A glued joint between a chair's front leg and its stretcher needs a cross pin, so that the stretcher can't draw out if the glue lets go. The hole is 6 mm wide and drilled 35 mm deep from the leg's rear edge. Measured from that edge, the stretcher lies between 16.5 and 31.5 mm. Leg and stretcher are both bare teak, outdoors all year, and the rear edge is sanded after assembly. There are two such joints in each chair, so 10,000 pins are needed a year.

Teak rod matches the wood around it. It swells and greys with it, can't rust, and sands flush with the leg. The pin is sawn to 34 mm, so it crosses the whole stretcher and enters the wood beyond by 2.5 mm. It is therefore held on both sides of the stretcher.

The last millimetre of the hole is left for glue pushed ahead of the tip. The diameter is 5.9 mm, which leaves 0.05 mm all round for the glue film. A 1 mm chamfer on the inner end leads the pin across the joint between leg and stretcher, where a sharp edge could catch. The outer end stays square, because sanding finishes it.

CAD program (CadQuery, mm):

```python
"""Peg. Its outer end, on z = 0, is sanded flush."""

import cadquery as cq

DOWEL_D = 6
PEG_L = 34
GLUE_LINE = 0.1  # the peg's diameter is this much under its hole's
LEAD_IN = 1  # chamfer of the inner end
length = PEG_L
hole = DOWEL_D

result = (
    cq.Workplane("XY")
    .circle((hole - GLUE_LINE) / 2)
    .extrude(-length)
    .faces("<Z")
    .edges()
    .chamfer(LEAD_IN)
)
```
